A servo motor's shaft carries 123 N m at the peak and turns at up to 2,500 rpm, both ways, with a 3 kg coupling half on its end; 6,000 are needed a year. From the drive shoulder, forward: an end 42 x 82 mm with a 12 x 8 x 56 mm key centred at 45 mm and an M12 centre thread. Rearward: a seal lip for a 60 mm shaft at about 8 mm; a 60 mm bearing from 20 to 42 mm, to be locked both ways; a 58 mm bore rotor core with end plates from 96 to 224 mm, driven by an 8 x 7 x 110 mm key and closed by a 12 mm shrink ring; a 40 mm bearing from 306 to 329 mm; and a sensor rotor of 12.7 mm bore from 338 to 362 mm, with a 3 mm key and an M5 screw.

The outer keyway leaves a 37 mm round, in which 123 N m makes about 12 MPa, so plain C45 is ample. The diameters run from 12.7 to 70 mm, so about 40% of a 70 mm bar would end up as chips; forging near to shape saves most of that.

A 70 mm collar between the front bearing and the core is the stop for both. From it the seats fall to the rear, 58, 40 and 12.7 mm, so everything there slides on from one end. A circlip groove at 20 mm locks the front bearing against the collar.

The seal track has a 30 degree lead-in for the lip. A 60 mm shaft wants a start at 56 mm, so the lead-in is 3.5 mm long. One of 1.5 mm would start at 58.3 mm, too near the width of a slack lip, which its edge can nick. Seats are ground between the two centres, and reliefs 2 mm wide let the wheel run out at four shoulders. All three keyways lie in one line. Two empty pockets in that line, one each side of the core, offset the weight of the core key.

The model, in FreeCAD:

```python
"""Shaft, built along z, rearward from the drive shoulder; x in the names and comments below is that distance."""

import math

import FreeCAD as App
import Part
from FreeCAD import Vector

LEAD_IN = 0.5
PITCH = {3: 0.5, 4: 0.7, 5: 0.8, 8: 1.25, 12: 1.75}
TAP_DRILL = {3: 2.5, 4: 3.3, 5: 4.2, 8: 6.8, 12: 10.2}
FLANGE_T = 19
HOUSING_L = 299
REAR_X = FLANGE_T + HOUSING_L
CORE_L = 120
CORE_X = 100
CORE_SEAT = 58
PLATE_T = 4
RING_L = 12
END_D, END_L, END_CHAMFER, END_FILLET = 42, 82, 1, 1.5
SEAL_LEAD = 3.5  # a 30 degree lead-in for the seal's lip, from 56 mm across
END_THREAD, END_SINK = 28, 15
KEY_X = -45
FRONT_BEARING, FRONT_BEARING_X = (60, 110, 22), 20  # 6212
REAR_BEARING, REAR_BEARING_X = (40, 90, 23), 306  # 6308
FRONT_SEAT, REAR_SEAT = FRONT_BEARING[0] + 0.01, REAR_BEARING[0] + 0.01  # the middle of k5
CLIP_GROOVE = 57
CLIP_SLOT = 2.15
SHOULDER_D, NECK_D, STEP_D, STUB_D, STUB_PLAY, STUB_THREAD = 70, 50, 25, 12.7, 0.02, 11
STUB_SINK = 7  # the centre at the rear end
RELIEF_W, RELIEF_DEEP = 2, 0.3  # where the grinding wheel runs out at a shoulder
SHOULDER_X = CORE_X - PLATE_T
RING_X = CORE_X + CORE_L + PLATE_T
SEAT_END = RING_X + RING_L + 2
WAVE_X = REAR_BEARING_X + REAR_BEARING[2]
RESOLVER_SEAT = 20
RESOLVER_ROTOR_L = 24
RESOLVER_X = REAR_X + RESOLVER_SEAT
SHAFT_END = RESOLVER_X + RESOLVER_ROTOR_L - 1
# keyways and pockets: long, deep, way, seat, x
END_KEY = (56, 5, 11.96, END_D, KEY_X)
CORE_KEY = (110, 4, 7.97, CORE_SEAT, CORE_X + CORE_L / 2)
STUB_KEY = (12, 1.8, 2.98, STUB_D - STUB_PLAY, RESOLVER_X + RESOLVER_ROTOR_L / 2)
KEYS = (END_KEY, CORE_KEY, STUB_KEY)
BALANCE_W, BALANCE_DEEP = 12, 5
BALANCE_POCKETS = ((24, BALANCE_DEEP, BALANCE_W, SHOULDER_D, 74), (29, BALANCE_DEEP, BALANCE_W, NECK_D, 262))


def turned(points):
    """A round piece, from its half section through points (r, z)."""
    corners = [Vector(r, 0, z) for r, z in points]
    face = Part.Face(Part.makePolygon(corners + corners[:1]))
    return face.revolve(Vector(0, 0, 0), Vector(0, 0, 1), 360)


def drilled(d, thread):
    """How deep the tap drill's full diameter goes."""
    return thread + math.ceil(3 * PITCH[d])


def tapped(d, thread):
    """A blind tapped hole, from z = 0 downward, with the drill's point."""
    core, deep = TAP_DRILL[d] / 2, drilled(d, thread)
    return turned([(0, 0), (d / 2, 0), (d / 2, -thread), (core, -thread), (core, -deep), (0, -deep - 0.6 * core)])


def slot_cutter(length, deep, way, seat, x):
    """A round-ended slot along the shaft, cut from the +x side."""
    floor, half, reach = seat / 2 - deep, way / 2, (length - way) / 2
    a, b = Vector(floor, -half, x - reach), Vector(floor, -half, x + reach)
    c, d = Vector(floor, half, x + reach), Vector(floor, half, x - reach)
    wire = Part.Wire([
        Part.LineSegment(a, b).toShape(),
        Part.Arc(b, Vector(floor, 0, x + length / 2), c).toShape(),
        Part.LineSegment(c, d).toShape(),
        Part.Arc(d, Vector(floor, 0, x - length / 2), a).toShape(),
    ])
    return Part.Face(wire).extrude(Vector(2 * deep, 0, 0))


SHAFT = [  # each length of the shaft: diameter, and the x at which it ends
    (END_D, 0), (FRONT_SEAT, FRONT_BEARING_X + FRONT_BEARING[2]), (SHOULDER_D, SHOULDER_X), (CORE_SEAT, SEAT_END),
    (NECK_D, REAR_BEARING_X), (REAR_SEAT, WAVE_X + 1), (STEP_D, RESOLVER_X), (STUB_D - STUB_PLAY, SHAFT_END)]
GROOVES = [  # diameter, from, to: for the circlip, and the grinding reliefs at four shoulders
    (CLIP_GROOVE, FRONT_BEARING_X - CLIP_SLOT, FRONT_BEARING_X), (FRONT_SEAT - 2 * RELIEF_DEEP, SHAFT[1][1] - RELIEF_W, SHAFT[1][1]),
    *[(d - 2 * RELIEF_DEEP, x, x + RELIEF_W) for d, x in ((CORE_SEAT, SHOULDER_X), (REAR_SEAT, REAR_BEARING_X), (STUB_D - STUB_PLAY, RESOLVER_X))]]


def shaft_profile():
    """From the drive end to the resolver's stub, with a lead-in at each seat."""
    end, track = END_D / 2, FRONT_SEAT / 2
    points = [(end - END_CHAMFER, -END_L), (end, END_CHAMFER - END_L), (end, 0), (track - SEAL_LEAD * math.tan(math.radians(30)), 0), (track, SEAL_LEAD)]
    for (d, x), (after, _) in zip(SHAFT[1:], SHAFT[2:]):
        if after > d or d == SHOULDER_D:
            points += [(d / 2, x), (after / 2, x)]
        else:
            points += [(d / 2, x - LEAD_IN), (d / 2 - LEAD_IN, x), (after / 2, x)]
    stub = SHAFT[-1][0] / 2
    return points + [(stub, SHAFT_END - LEAD_IN), (stub - LEAD_IN, SHAFT_END)]


shaft = turned([(0, -END_L), *shaft_profile(), (0, SHAFT_END)])
# the fillet at the drive shoulder
corner = [e for e in shaft.Edges
          if isinstance(e.Curve, Part.Circle) and abs(e.Curve.Radius - END_D / 2) < 1e-4 and abs(e.Curve.Center.z) < 1e-4]
shaft = shaft.makeFillet(END_FILLET, corner)

for d, start, end in GROOVES:
    shaft = shaft.cut(turned([(d / 2, start), (SHOULDER_D, start), (SHOULDER_D, end), (d / 2, end)]))
for slot in (*KEYS, *BALANCE_POCKETS):
    shaft = shaft.cut(slot_cutter(*slot))

# a tapped 60 degree centre at each end
drive_end = App.Placement(Vector(0, 0, -END_L), App.Rotation(Vector(1, 0, 0), 180))
rear_end = App.Placement(Vector(0, 0, SHAFT_END), App.Rotation())
for place, d, thread, sink in ((drive_end, 12, END_THREAD, END_SINK), (rear_end, 5, STUB_THREAD, STUB_SINK)):
    deep = (sink / 2 - 0.4 * d) / math.tan(math.radians(30))
    centre = Part.makeCone(0.4 * d, sink / 2, deep, Vector(0, 0, -deep))
    for tool in (tapped(d, thread), centre):
        shaft = shaft.cut(tool.transformed(place.toMatrix()))

result = shaft.removeSplitter()
Part.show(result)
```
